Datum: motor end of a linear module's body; heights from its mounting face, sides from its centre plane.
- Closes one side of the module above the body wall and carries one edge of its sealing band.
- Body: 910 mm long, between two end pieces. Wall top at height 40, from 50.5 to 67.5 out.
- M4 threads in it, 59.5 out, at 25, 224, 423, 622, 821 and 877 mm.
- A 2 mm sheet tray lies on this part under the same screws, its edge 53 out.
- Moving carriage: flange to 48.5 out, up to height 40.5; neck to 39 out; table underside at height 66.
- Band: 88 mm wide, underside at height 65, held by a magnet strip 3 x 1 mm.
- Indoor dust and light chips; no load but handling. 200 a year.

The section is constant over 910 mm, so it is extruded in 6063, sawn and drilled. The piece is 909 mm long. That leaves 0.5 mm at each end, and a sawn cover still drops in between the end pieces.

A 2 mm foot lies on the wall and takes the screws. From it a 2 mm wall rises, its outer face 52 out, 1 mm clear of the tray's edge. Its inner face at 50 clears the carriage's flange by 1.5 mm.

At the top a 3 mm lip reaches in to 40 out, 1 mm from the moving neck, and supports the outer 4 mm of the band. A groove 1 mm deep and 3.4 mm wide sinks the magnet strip flush, with room for glue. The lip's top at 65 runs 1 mm under the table.

The row of screws starts 24.5 mm from one end of the piece and 32.5 mm from the other, so the holes must be drilled from the correct end.

CAD program (CadQuery, mm):

```python
"""X near cover."""

import cadquery as cq

CLEARANCE = {3: 3.4, 4: 4.5, 5: 5.5, 6: 6.6, 8: 9}
GLUE = 0.2
DIE_RADIUS = 0.5  # corners of the extrusions
COVER_PLAY = 0.5  # at each sawn end of a side cover
length = 910
wall = 40
cover, cover_t = 52, 2
top = 65
slot = 40
band = 88
magnet = 3
cover_screws = (33, 89, 288, 487, 686, 885)
LIP_T = 3
COVER_FOOT = 66
COVER_SCREW_V = 59.5


def magnet_groove():
    """The groove under the band's edge, across the module."""
    outer = max(band / 2 - 1, slot + 1 + magnet)
    return outer - magnet, outer


def side_cover_section():
    inner, (g0, g1), lip = cover - cover_t, magnet_groove(), top - LIP_T
    foot = [(inner, wall), (COVER_FOOT, wall), (COVER_FOOT, wall + cover_t), (cover, wall + cover_t)]
    bead = [(cover, lip - 3.5), (cover - 1, lip - 3), (cover - 1, lip - 1), (cover, lip - 0.5)]
    roof = [(cover, top - 1.5), (cover - 1.5, top), (slot, top), (slot, lip), (inner - 1, lip), (inner - 1, lip - 4), (inner, lip - 5)]
    return (
        cq.Sketch()
        .polygon(foot + bead + roof + foot[:1])
        .vertices()
        .fillet(DIE_RADIUS)
        .reset()
        .push([((g0 + g1) / 2 + GLUE, top)])
        .rect(magnet + 2 * GLUE, 2, mode="s")
        .reset()
    )


turned = True

start, end = COVER_PLAY, length - COVER_PLAY
part = cq.Workplane("YZ", origin=(start, 0, 0)).placeSketch(side_cover_section()).extrude(end - start)

us = [length - u if turned else u for u in cover_screws]
screws = (
    cq.Workplane("XY", origin=(0, 0, wall + cover_t))
    .pushPoints([(u, COVER_SCREW_V) for u in us])
    .circle(CLEARANCE[4] / 2)
    .extrude(-cover_t)
)

result = part.cut(screws)
```
